Design the rocking arm that joins an indoor delivery robot's drive wheel to the caster behind it, so that both stay on the floor. Datum: the drive axle's centre, y rearward, z up, in mm.

- The 15 mm axle has level flats 12 apart. Its upper half lies in the arm; a separate clamp holds it from below with two M6 screws at y ±17.
- The arm turns on a fixed 20 mm shaft at y 100, z 65, between faces 51.3 apart, in two bought bushes: 23 outside, 16.5 long, with 1.5 flanges.
- A flat caster bracket lies on top at z 30, with M8 screws at y 192 and 220.
- It rocks 7 degrees each way, onto 20 mm rubber buffers at y -47 and 208, tops at z -15.
- Load: 320 N at the wheel, 210 N at the caster, 25.5 N m on the axle. The wheel's middle stands 61 to one side of the arm's mid-plane; the caster's swivel axis stands 51 to the same side, at y 275.
- Room: z -31 to 100. Near the axle, a brake stands 17.5 from the arm's mid-plane.
- 200 a year.

The positions of axle, shaft and bracket matter more than strength here, so I mill the arm from 6061-T6 flat bar. It is a 30 x 30 mm beam, 298 mm long, whose top is the caster bracket's seat. Where the hump for the shaft begins, the wheel and its motor bend it with (320 N × 50 mm + 25,500 N mm) / 4,500 mm³, about 9 MPa. The wheel stands 61 mm to the side, so it also twists the beam with 320 N × 61 mm = 19,520 N mm: a shear of 19,520 N mm / (0.208 × 30³ mm³), about 3.5 MPa. Together they count as √(9.2² + 3 × 3.5²), about 11 MPa, and 6061-T6 yields at about 240 MPa.

The hump lifts the pivot to z 65. Its head is 48 mm wide: with both flanges that makes 51 mm and leaves 0.3 mm of play. One 23 mm bore runs right through, so both bush seats are reamed in line.

A slot 15.2 mm wide and 6 mm deep takes the upper half of the axle, and its flat roof stops the axle from turning. The M8 threads are 18 mm deep. Under the nose the arm slopes up by 7 degrees, so that it lands flat on its buffer at the end of the travel.

The part in CadQuery (millimetres):

```python
"""Wheel carrier. The rocker: its head turns on the shaft, the axle's flat lies in the slot underneath, and its tail takes the caster's bracket."""

import math
import cadquery as cq

SIDES = (1, -1)
PLATE_Z = 35
PLATE_T = 4
PLATE_TOP = PLATE_Z + PLATE_T
WHEEL_D = 140
AXLE_D = 15
AXLE_FLATS = 12
AXLE_Z = WHEEL_D / 2
CASTER_H = 100
SHAFT_Y = 100
SHAFT_Z = 135
SWING = 7
CARRIER_W, CARRIER_H, CARRIER_ENDS, HEAD_W, HEAD_D, HUMP_TOP, HUMP_FOOT, HUMP_R = 30, CASTER_H - AXLE_Z, (-66, 232), 48, 32, 20, 50, 15
CLAMP_Y = 17
ARM_BUSH_D = 23
AXLE_SLOT = AXLE_D + 0.2
TAIL_SCREW_Y = (192, 220)
BUFFER_H = 16
RISE, SLANT = math.tan(math.radians(SWING)), 1 / math.cos(math.radians(SWING))
SHAFT_UP, BUFFER_DOWN = SHAFT_Z - AXLE_Z, SHAFT_Z - PLATE_TOP - BUFFER_H
KNEE_Y = round(SHAFT_Y - (BUFFER_DOWN * SLANT - SHAFT_UP) / RISE, 1)  # from here the rocker's nose slopes up, to land flat on its buffer

PITCH = {3: 0.5, 4: 0.7, 5: 0.8, 6: 1, 8: 1.25}
TAP_DRILL = {3: 2.5, 4: 3.3, 5: 4.2, 6: 5, 8: 6.8}
CLEAR = {3: 3.4, 4: 4.5, 5: 5.5, 6: 6.6, 8: 9}
THREAD_DEPTH = {3: 6, 6: 14, 8: 18}


def tapped(thread, depth):
    """Cutter for a blind hole down from the origin, tapped to depth and drilled three pitches deeper."""
    d = TAP_DRILL[thread]
    drilled = depth + 3 * PITCH[thread]
    return (
        cq.Workplane("XZ")
        .polyline([(0, 0), (thread / 2, 0), (thread / 2, -depth), (d / 2, -depth), (d / 2, -drilled), (0, -drilled - 0.3 * d)])
        .close()
        .revolve(360, (0, 0), (0, 1))
    )


def carrier_outline():
    nose, tail = CARRIER_ENDS
    hump = [(SHAFT_Y + y, z) for y, z in ((HUMP_FOOT, CARRIER_H), (HUMP_TOP, SHAFT_UP + HUMP_TOP), (-HUMP_TOP, SHAFT_UP + HUMP_TOP), (-HUMP_FOOT, CARRIER_H))]
    return [(nose, CARRIER_H), (nose, (KNEE_Y - nose) * RISE), (KNEE_Y, 0), (tail, 0), (tail, CARRIER_H), *hump]


carrier = (
    cq.Workplane("YZ", origin=(-CARRIER_W / 2, 0, 0))
    .polyline(carrier_outline())
    .close()
    .extrude(CARRIER_W)
    .edges("|X")
    .filter(lambda e: abs(e.Center().y - SHAFT_Y) < HUMP_FOOT + 1)
    .fillet(HUMP_R)
)

shaft_end = cq.Workplane("YZ", origin=(-HEAD_W / 2, SHAFT_Y, SHAFT_UP))
carrier = (
    carrier.union(shaft_end.circle(HEAD_D / 2).extrude(HEAD_W))
    .cut(shaft_end.circle(ARM_BUSH_D / 2).extrude(HEAD_W))  # H7 for the bushes
    .edges(cq.selectors.RadiusNthSelector(0))
    .chamfer(0.5)
)

carrier = carrier.cut(
    cq.Workplane("XY")
    .pushPoints([(0, s * CLAMP_Y) for s in SIDES])
    .circle(CLEAR[6] / 2)
    .extrude(CARRIER_H)
)
for y in TAIL_SCREW_Y:
    carrier = carrier.cut(tapped(8, THREAD_DEPTH[8]).translate((0, y, CARRIER_H)))
carrier = carrier.cut(cq.Workplane("XY").box(CARRIER_W, AXLE_SLOT, AXLE_FLATS))

result = carrier
```
